This is the body of a right-hand boring bar for steel, bores from 36 mm. Sizes in mm. A sleeve grips at least its rear 75: 25 g7, flats 23 across top and bottom, a third 10 from the axis on the cutting side; 90 stands out.

The cutting corner of a WN..0804 insert (12.7 x 4.76) sits at centre height, 17 off axis, on a 3.18 shim with M4 screw; entering 95°, rake -6°, inclination -12°. Spare edges touch nothing.

Datum: centre of the insert's top, line turned 76° from rearward towards the axis. At 12.5, M5 clamp screw, tip 14 deep, in a 6.7 spring standing 5 deep. At 18.4, a 2 mm pin, 5.8 deep, on the crest of a ramp falling away at 50° to the screw; a heel 1.2 deep loads it with 3.4 kN.

Cut: 1,000 N down. Coolant: G1/8 at rear, 10 bar. 5,000 a year.

Seat accuracy decides the route. I start from wear steel bar bought at 450 HB, so no quench follows the milling. The shank is turned and ground, the head turned off centre, then flats, pocket and holes are cut.

Length is 170 mm: 90 out, 80 gripped. Bending stress at the sleeve is 90,000 × 11.5 / 16,600 = 62 MPa.

The 27 mm head sits 2.5 mm off the axis. It carries the seat out to 16 mm and leaves chip room opposite. A 33 mm bar contains it.

Three walls hold the insert. Undercuts of 0.3 mm free its upper and lower edges, and 3 mm round reliefs free the corners between the walls.

The ramp is the front wall of a step 3.5 mm deep, which leaves room below the clamp's heel. The spring gets a 7 mm counterbore, and both screw threads run through.

A 6 mm coolant bore leans from the port towards a 3 mm outlet in the shoulder, aimed at the cutting corner.

The model, in CadQuery:

```python
"""Body. The origin is on the shank's axis, level with the cutting corner; X runs to the rear, Z up. CLAMP is the brief's datum, with its X along the line."""

import cadquery as cq
from math import cos, degrees, radians, sin, tan

INSERT_IC, INSERT_T, CORNER, NOSE_R = 12.7, 4.76, 80, 0.8
SHIM_T = 3.18
LENGTH, SHANK_D, END_CHAMFER = 170, 24.98, 3
SIDE_FLAT, SIDE_FLAT_START, ACROSS_FLATS = 10, 21, 23
FLAT_START, FLAT_RUN_OUT = 24, 8  # the bottom flat and its round run-out
HEAD_D, HEAD_L, HEAD_CENTRE, HEAD_FRONT, HEAD_CHAMFER = 27, 17, (0, -2.5, -0.5), 1.4, 0.5
HEAD_END, HEAD_CONE = 19, 22  # where the cone behind the head meets the shank
SETBACK, SETBACK_FROM = 0.9, 5.8  # the end face steps back under the main edge; its facet blunts the pocket's front wall
BLANK_D = 33
TIP_OFFSET, ENTERING, RAKE, INCLINATION = 17, 95, -6, -12
POCKET_DEPTH = INSERT_T + SHIM_T
RELIEF_D, RELIEF_BACK, RELIEF_IDLE = 3, 5.2, 8.5  # room for the insert's two corners between the walls, whatever its nose radius
UNDERCUT, UNDERCUT_W, EDGE_FREE = 0.3, 1, 0.7  # the walls bear on the middle of the flanks, clear of the spare cutting edges
UNDERCUT_R = 3
SHOULDER_AT, SHOULDER_TURN, SHOULDER_R, SHOULDER_FOOT = 20.8, 16, 1.5, 1.7  # above its foot it leans back 45 degrees
CLAMP_TURN, SCREW_AT, RAMP_AT = 76, 12.5, 18.4
STEP_END, STEP_END_ANGLE, STEP_R, STEP_DEPTH, STEP_FILLET = 13.2, 8, 3.5, 3.5, 1
RAMP_ANGLE = 50  # from the screw's axis: the clamp draws the insert in about as hard as it holds it down
PIN_D = 2
PIN_HOLE_DEPTH = 6.3
SPRING_BORE = 7
SPRING_DEPTH = 5
SCREW_D = 5
SHIM_SCREW_D = 4
RUN_OUT_D, RUN_OUT_DEPTH = 4.2, 0.8  # room in the pocket floor for the end of the shim screw's thread
OUTLET_D, OUTLET_AT, OUTLET_TURN, OUTLET_DIP = 3, (21.2, 3.3, 2.2), 21.5, 3
OUTLET_DEPTH, BORE_D, BORE_END = 8.5, 6, (32, -3.5, 6.3)
PORT_D = 9.73
PORT_DEPTH = 12
PORT_DRILL = 8.8
PORT_DRILL_DEPTH = 14
PORT_MOUTH, DRILL_POINT, LONG_DRILL_POINT = 10.6, 140, 118


def slope(angle):
    return tan(radians(angle))


def point(diameter, angle=DRILL_POINT):
    return diameter / 2 / slope(angle / 2)


def polar(radius, angle):
    return cq.Vector(radius * cos(radians(angle)), radius * sin(radians(angle)))


def turn(axis, angle):
    return cq.Location((0, 0, 0), axis, angle)


def trigon(circle):
    """The six sharp corners round an inscribed circle, anticlockwise from the cutting corner."""
    reach = [circle / 2 / sin(radians(angle / 2)) for angle in (CORNER, 240 - CORNER)]
    return [polar(reach[k % 2], 180 + BISECTOR + 60 * k) for k in range(6)]


X, Y, Z = (1, 0, 0), (0, 1, 0), (0, 0, 1)
TIP = cq.Plane(cq.Vector(0, -TIP_OFFSET, 0), cq.Vector(1, 0, -slope(RAKE)), cq.Vector(slope(RAKE), slope(INCLINATION), 1))
MAIN_EDGE = TIP.zDir.cross(polar(1, 90 - ENTERING))  # the entering angle holds in plan, with the seat tilted
BISECTOR = degrees(TIP.xDir.getAngle(MAIN_EDGE)) - CORNER / 2
TO_CENTRE = cq.Vector(NOSE_R, NOSE_R) + polar((INSERT_IC / 2 - NOSE_R) / sin(radians(CORNER / 2)), BISECTOR)
SEAT = cq.Location(TIP) * cq.Location(TO_CENTRE)
CLAMP = SEAT * turn(Z, CLAMP_TURN)
SHOULDER = SEAT * turn(Z, SHOULDER_TURN) * cq.Location((SHOULDER_AT, 0, 0))
OUTLET = SEAT * cq.Location(OUTLET_AT) * turn(Z, OUTLET_TURN) * turn(Y, 90 - OUTLET_DIP)
BORE_START = cq.Vector(LENGTH - PORT_DRILL_DEPTH, 0, 0)
BORE_WAY = cq.Vector(*BORE_END) - BORE_START
BORE = cq.Location(cq.Plane(BORE_START, BORE_WAY.cross(cq.Vector(0, 0, 1)), BORE_WAY))
BORE_DEPTH = BORE_WAY.Length
RELIEFS = [polar(RELIEF_BACK, BISECTOR), polar(RELIEF_IDLE, BISECTOR + 60)]
UNDERCUT_LEVELS = [-EDGE_FREE, EDGE_FREE - INSERT_T - UNDERCUT_W]


def pocket_walls(undercut=0):
    """Rear, middle and front wall, run out into the open at both ends. The middle one takes most of the clamp's pull."""
    _, _, side, back, idle, front = trigon(INSERT_IC + 2 * undercut)
    rear_way, front_way = (back - side).normalized(), (front - idle).normalized()
    return [side - rear_way * 8, back, idle, front + front_way * 16]


def pocket_face(undercut, radius):
    walls = pocket_walls(undercut)
    reach = 0.9 * INSERT_IC  # takes in the two corners between the walls only
    corners = cq.selectors.BoxSelector((-reach, -reach, -1), (reach, reach, 1))
    return (
        cq.Sketch()
        .polygon([*walls, cq.Vector(INSERT_IC, -INSERT_IC), walls[0]])
        .vertices(corners)
        .fillet(radius)
    )


def drilled(diameter, depth, angle=DRILL_POINT, before=0):
    """The room that a drill leaves along +z, with its point."""
    r = diameter / 2
    return (
        cq.Workplane("XZ")
        .polyline([(0, -before), (r, -before), (r, depth), (0, depth + point(diameter, angle))])
        .close()
        .revolve(360, (0, 0), (0, 1))
        .val()
    )


shank_r, head_r, blank_r = SHANK_D / 2, HEAD_D / 2, BLANK_D / 2

# shank, flaring into the head
body = (
    cq.Workplane("XY")
    .polyline([
        (HEAD_FRONT, 0), (LENGTH, 0), (LENGTH, shank_r - END_CHAMFER), (LENGTH - END_CHAMFER, shank_r),
        (HEAD_END, shank_r), (HEAD_END - (blank_r - shank_r) / slope(HEAD_CONE), blank_r),
        (HEAD_FRONT, blank_r),
    ])
    .close()
    .revolve(360, (0, 0), (1, 0))
)

# head
head = (
    cq.Workplane("XY", origin=HEAD_CENTRE)
    .polyline([
        (0, head_r - HEAD_FRONT - HEAD_CHAMFER), (HEAD_FRONT + HEAD_CHAMFER, head_r), (HEAD_L, head_r),
        (HEAD_L + head_r / slope(HEAD_CONE), HEAD_D), (0, HEAD_D),
    ])
    .close()
    .revolve(360, (0, 0), (1, 0))
)
body = body.cut(head)

# side flat, running out at 45 degrees
side_flat = (
    cq.Workplane("XY")
    .polyline([
        (SIDE_FLAT_START, -SIDE_FLAT), (SIDE_FLAT_START + SIDE_FLAT - blank_r, -blank_r),
        (LENGTH, -blank_r), (LENGTH, -SIDE_FLAT),
    ])
    .close()
    .extrude(shank_r, both=True)
)
body = body.cut(side_flat)

# top and bottom flat
flat = (
    cq.Workplane("XY")
    .box(LENGTH, SHANK_D, BLANK_D, centered=(False, True, False))
    .edges("|Y")
    .fillet(FLAT_RUN_OUT)
    .translate((FLAT_START - FLAT_RUN_OUT, 0, ACROSS_FLATS / 2))
)
body = body.cut(flat).cut(flat.mirror("XY"))

# relief under the main edge
relief = (
    cq.Workplane("XY")
    .polyline([
        (HEAD_FRONT, -SETBACK_FROM), (HEAD_FRONT, -blank_r), (HEAD_FRONT + SETBACK, -blank_r),
        (HEAD_FRONT + SETBACK, -SETBACK_FROM - SETBACK),
    ])
    .close()
    .extrude(blank_r, both=True)
)
body = body.cut(relief)

# deck and shoulder
deck = (
    cq.Workplane(cq.Plane(SHOULDER * turn(X, 90)))
    .moveTo(-BLANK_D, 0)
    .lineTo(-SHOULDER_R, 0)
    .tangentArcPoint((SHOULDER_R, SHOULDER_R))
    .lineTo(0, SHOULDER_FOOT)
    .lineTo(blank_r - SHOULDER_FOOT, blank_r)
    .lineTo(-BLANK_D, blank_r)
    .close()
    .extrude(BLANK_D, both=True)
)
body = body.cut(deck)

# step for the clamp's heel; its front wall is the ramp
square = cq.Sketch().rect(BLANK_D, BLANK_D).vertices().fillet(STEP_R)
sections = [
    square.moved(cq.Location((
        blank_r + RAMP_AT - height * slope(RAMP_ANGLE),
        blank_r - STEP_END - height * slope(STEP_END_ANGLE),
        height,
    )))
    for height in (-STEP_DEPTH, shank_r)
]
step = (
    cq.Workplane("XY")
    .placeSketch(*sections)
    .loft(ruled=True)
    .faces("<Z")
    .edges()
    .fillet(STEP_FILLET)
)
body = body.cut(step.val().moved(CLAMP))

# pocket for a WN..0804 insert on its shim
seat = cq.Workplane(cq.Plane(SEAT))
body = body.cut(seat.placeSketch(pocket_face(0, RELIEF_D / 2)).extrude(POCKET_DEPTH, both=True))
reliefs = cq.Workplane(cq.Plane(SEAT)).pushPoints(RELIEFS).circle(RELIEF_D / 2).extrude(POCKET_DEPTH, both=True)
body = body.cut(reliefs)
for level in UNDERCUT_LEVELS:  # undercuts at the insert's upper and lower edges
    undercut = (
        cq.Workplane(cq.Plane(SEAT * cq.Location((0, 0, level))))
        .placeSketch(pocket_face(UNDERCUT, UNDERCUT_R))
        .extrude(UNDERCUT_W)
    )
    body = body.cut(undercut)

# M4 for the shim screw
body = body.copyWorkplane(cq.Workplane(cq.Plane(SEAT))).cboreHole(
    SHIM_SCREW_D, RUN_OUT_D, POCKET_DEPTH + RUN_OUT_DEPTH, HEAD_D
)
# M5 for the clamp screw, under the spring's seat
body = (
    body.copyWorkplane(cq.Workplane(cq.Plane(CLAMP)))
    .pushPoints([(SCREW_AT, 0)])
    .cboreHole(SCREW_D, SPRING_BORE, SPRING_DEPTH, HEAD_D)
)
body = body.cut(drilled(PIN_D, PIN_HOLE_DEPTH).moved(CLAMP * cq.Location((RAMP_AT, 0, 0)) * turn(X, 180)))

# G1/8 coolant port; its mouth takes the tailstock's centre
body = body.copyWorkplane(cq.Workplane("YZ", origin=(LENGTH, 0, 0))).cskHole(PORT_D, PORT_MOUTH, 60, PORT_DEPTH)
body = body.cut(drilled(PORT_DRILL, PORT_DRILL_DEPTH).moved(cq.Location((LENGTH, 0, 0)) * turn(Y, -90)))
# it leans toward the outlet
body = body.cut(drilled(BORE_D, BORE_DEPTH, LONG_DRILL_POINT).moved(BORE))
body = body.cut(drilled(OUTLET_D, OUTLET_DEPTH, LONG_DRILL_POINT, before=OUTLET_D).moved(OUTLET))

result = body
```
